Design the small belt pulley that sits on a servo in the legs of a walking robot. Distances run from the shoulder under the servo's spline, outward.

- Spline: 15 teeth, 8 mm over tips, 7.2 mm at the roots, 5.5 mm long.
- Belt: 3 mm round-tooth pitch, 9 mm wide, centred at 7 mm. The ratios to wheels of 24, 29 and 32 teeth call for 16 teeth here.
- The large wheel already stops the belt from running outward; this pulley must stop it on the servo's side.
- A steel journal pin supports the outer end. Its seat is 4.02 mm in diameter and 5 mm long, its head 6 x 1 mm, and it enters from the servo's side.
- The journal's bush begins at 12.2 mm.
- Torque: 1.47 N m working, 2.42 N m at stall.
- 12 a year.

Everything has to fit in 12.2 mm between the servo's shoulder and the bush, so the pulley is 12 mm long and has no hub or set screw. Shoulder and bush hold it on its spline with 0.2 mm of play.

It is turned from 6061-T6, toothed on the mill while it still has a stub to hold it by, faced, and broached for the spline. At twelve a year a milling cutter is enough.

A 17 x 2 mm flange guides the belt on the servo's side. If it were one with the pulley, the grooves couldn't be milled up to it: a 40 mm disc cutter meets its rim 9.7 mm before the full depth gets there, and an end mill leaves round ends on which the belt's teeth would ride. So the flange is a separate ring, 17 mm outside, 12 mm in the bore and 2 mm thick: the grooves are milled through the whole 12 mm, the first 2 mm are then turned down to 11.94 mm diameter, just below the groove bottoms, and once the spline is broached the ring is fixed there with retaining compound. The program draws the two as one solid, as they are once glued. The toothed part is 10 mm long, 1 mm more than the belt, and has no second flange.

The spline socket is 5.5 mm deep, with 1.5 mm below it for the broach's chips. The journal pin's head lies in that space. Beyond it, a 4 mm reamed bore grips the pin over 4.4 mm between its lead-ins.

Between the groove bottoms, at 12 mm diameter, and the socket's teeth there remain 2 mm of metal, and under the ring 1.9 mm.

The part in build123d (millimetres):

```python
"""Pinion."""

import math
from build123d import *

LEAD = 0.3
SPLINE_PLAY, CHIP_ROOM = 0.03, 1.5  # of a broached socket
M3 = 3
PLAY = 0.06
SNUG = 0.02
JOURNAL = 4
BIG_SPLINE = (8, 7.2, 15, 6)
BIG_SOCKET = BIG_SPLINE[3] - 0.5
BELT_PITCH, BELT_W = 3, 9  # for the joints that carry the robot's weight
BELT_LAND = 0.38
GROOVE_R, GROOVE_DEPTH, GROOVE_FLARE = 0.9, 1.25, 15  # GT3 groove as a round bottom and straight flanks
FACE = BELT_W + 1
PINION_HUB = (17, 5)
PINION_FLANGE = (PINION_HUB[0], 2)  # between the leg plates a pinion has no hub: it lies on its spline between the servo and its bush
FLANGE_BORE = 12  # the flange is a ring, fixed after toothing; its seat lies just below the groove bottoms
PINION_TEETH, PINION_JOURNAL = 16, 3.75
PINION_PIN_HEAD = (6, 1)  # it lies in the chip room of the pinion's socket
X, Y, Z = Vector(1, 0, 0), Vector(0, 1, 0), Vector(0, 0, 1)
FAR = 300


def polar(r, angle, centre=(0, 0)):
    return centre[0] + r * math.cos(math.radians(angle)), centre[1] + r * math.sin(math.radians(angle))


def outline(*corners):
    """A closed outline through corners (u, v) or (u, v, radius)."""
    points, runs = [Vector(c[0], c[1]) for c in corners], []
    for k, corner in enumerate(corners):
        p, r = points[k], corner[2] if len(corner) > 2 else 0
        back, on = (points[k - 1] - p).normalized(), (points[(k + 1) % len(points)] - p).normalized()
        half = math.radians(back.get_angle(on)) / 2
        runs.append((p + back * (r / math.tan(half)), p + (back + on).normalized() * (r / math.sin(half) - r), p + on * (r / math.tan(half))) if r else (p, p, p))
    with BuildSketch(mode=Mode.PRIVATE) as sketch:
        with BuildLine():
            for last, (start, middle, end) in zip(runs[-1:] + runs, runs):
                if (start - last[2]).length > 1e-6:
                    Line(last[2], start)
                if start != end:
                    ThreePointArc(start, middle, end)
        make_face()
    return sketch.face()


def wrap(circles):
    """A taut band round circles (u, v, radius), anticlockwise; a negative radius lies outside it. For each: the angle at which the band meets it, its wrap, and the straight run after it."""
    ways, runs = [], []
    for (u, v, r), (u2, v2, r2) in zip(circles, circles[1:] + circles[:1]):
        far = math.hypot(u2 - u, v2 - v)
        ways.append(math.degrees(math.atan2(v2 - v, u2 - u) + math.asin((r - r2) / far)) - 90)
        runs.append(math.sqrt(far**2 - (r - r2) ** 2))
    return [(ways[k - 1], (ways[k] - ways[k - 1]) % 360 - 360 * (c[2] < 0), runs[k]) for k, c in enumerate(circles)]


def hull(circles):
    """An outline of arcs and their common tangents."""
    arcs = [[polar(r, start + turn * f, (u, v)) for f in (0, 0.5, 1)] for (u, v, r), (start, turn, _) in zip(circles, wrap(circles))]
    with BuildSketch(mode=Mode.PRIVATE) as sketch:
        with BuildLine():
            for last, arc in zip(arcs[-1:] + arcs, arcs):
                Line(last[2], arc[0])
                ThreePointArc(*arc)
        make_face()
    return sketch.face()


def spline_section(spline, play=0.0):
    tip, root, teeth, _ = spline
    return [polar(r / 2 + play, (k + f) * 360 / teeth) for k in range(teeth) for r, f in ((tip, -0.15), (tip, 0.15), (root, 0.5))]


def across(axis, at):
    """The sketch plane across an axis: u, v are y, z across X; x, z across Y; x, y across Z."""
    return Plane.YZ.offset(at) if axis == X else Plane.XZ.offset(-at) if axis == Y else Plane.XY.offset(at)


def pad(axis, start, thick, face, mode=Mode.ADD):
    extrude(across(axis, start).location * face, amount=abs(thick), dir=axis * math.copysign(1, thick), mode=mode)


def cut(axis, start, thick, face):
    pad(axis, start, thick, face, Mode.SUBTRACT)


def sink(axis, start, way, profile, points):
    """Holes of a profile (diameter, depth), from a face at start along the axis or against it."""
    section = outline(*dict.fromkeys([(0, 0), *[(d / 2, z) for d, z in profile], (0, profile[-1][1])]))
    tool = Solid.revolve(Plane.XZ.location * section, 360, Axis.Z)
    add([Plane(across(axis, start).from_local_coords(p), z_dir=axis * way).location * tool for p in points], mode=Mode.SUBTRACT)


def holes(axis, d, points, span=(-FAR, FAR)):
    """Clearance holes, pin holes and tapped holes that go through."""
    sink(axis, span[0], 1, [(d, 0), (d, span[1] - span[0])], points)


def bores(axis, d, points, start, thick):
    """Reamed holes with a lead-in at each end."""
    sink(axis, start, 1, [(d + 2 * LEAD, 0), (d, LEAD), (d, thick - LEAD), (d + 2 * LEAD, thick)], points)


def turned_profile(steps, edge=LEAD):
    """Radius and z of the corners of steps (diameter, length), from z = 0 up, with the outer edges broken except on steps marked "sharp"."""
    points, z = [], 0
    for k, (d, length, *sharp) in enumerate(steps):
        low = edge * (not sharp and (k == 0 or steps[k - 1][0] < d - 4 * edge))
        high = edge * (not sharp and (k == len(steps) - 1 or steps[k + 1][0] < d - 4 * edge))
        points += [(d / 2 - low, z), (d / 2, z + low), (d / 2, z + length - high), (d / 2 - high, z + length)]
        z += length
    return list(dict.fromkeys((round(r, 4), round(z, 4)) for r, z in points))


def length_of(steps):
    return sum(step[1] for step in steps)


def turn(steps, edge=LEAD):
    revolve(Plane.XZ.location * outline((0, 0), *turned_profile(steps, edge), (0, round(length_of(steps), 4))), Axis.Z)


def socket(spline, depth, room=CHIP_ROOM):
    """A hub's socket for a servo's spline, with chip room below it."""
    sink(Z, 0, 1, [(spline[1], 0), (spline[1], depth + room)], [(0, 0)])
    cut(Z, 0, depth, outline(*spline_section(spline, SPLINE_PLAY)))


def pitch_radius(teeth):
    return teeth * BELT_PITCH / (2 * math.pi)


PINION_TIPS = round(2 * (pitch_radius(PINION_TEETH) - BELT_LAND), 2)
PINION, ROLL_PINION = ([hub, (PINION_TIPS, FACE, "sharp")] for hub in (PINION_FLANGE, PINION_HUB))
PINION_PIN = [PINION_PIN_HEAD, (JOURNAL + SNUG, length_of(PINION) - BIG_SOCKET - CHIP_ROOM), (JOURNAL - PLAY, PINION_JOURNAL)]
CENTRE = [(0, 0)]


def grooves(teeth, steps):
    """In a pulley's second step."""
    (_, start), (tips, face, _) = steps[:2]
    bottom = tips / 2 - GROOVE_DEPTH + GROOVE_R
    groove = hull([(bottom, 0, GROOVE_R), (bottom + 1, 0, GROOVE_R + polar(1, GROOVE_FLARE)[1])])
    add([Rot(0, 0, k * 360 / teeth) * Solid.extrude(Pos(0, 0, start) * groove, Z * face) for k in range(teeth)], mode=Mode.SUBTRACT)


steps = [(FLANGE_BORE - PLAY, PINION_FLANGE[1]), PINION[1]]  # the ring's seat, with room for retaining compound, and the teeth

floor = length_of(steps) - PINION_PIN[1][1]  # under the head of its pin
with BuildPart() as part:
    turn(steps)
    socket(BIG_SPLINE, BIG_SOCKET, floor - BIG_SOCKET)  # 15-tooth spline of the large servo
    grooves(PINION_TEETH, steps)
    if steps[0] == PINION_HUB:
        holes(X, M3, [(0, PINION_HUB[1] / 2)], (0, FAR))
    bores(Z, JOURNAL, CENTRE, floor, PINION_PIN[1][1])
    with BuildPart():  # the flange, made as a ring of its own and drawn as one with the teeth that it lies against
        turn([PINION_FLANGE])
        bores(Z, FLANGE_BORE, CENTRE, 0, PINION_FLANGE[1])

result = part.part
```
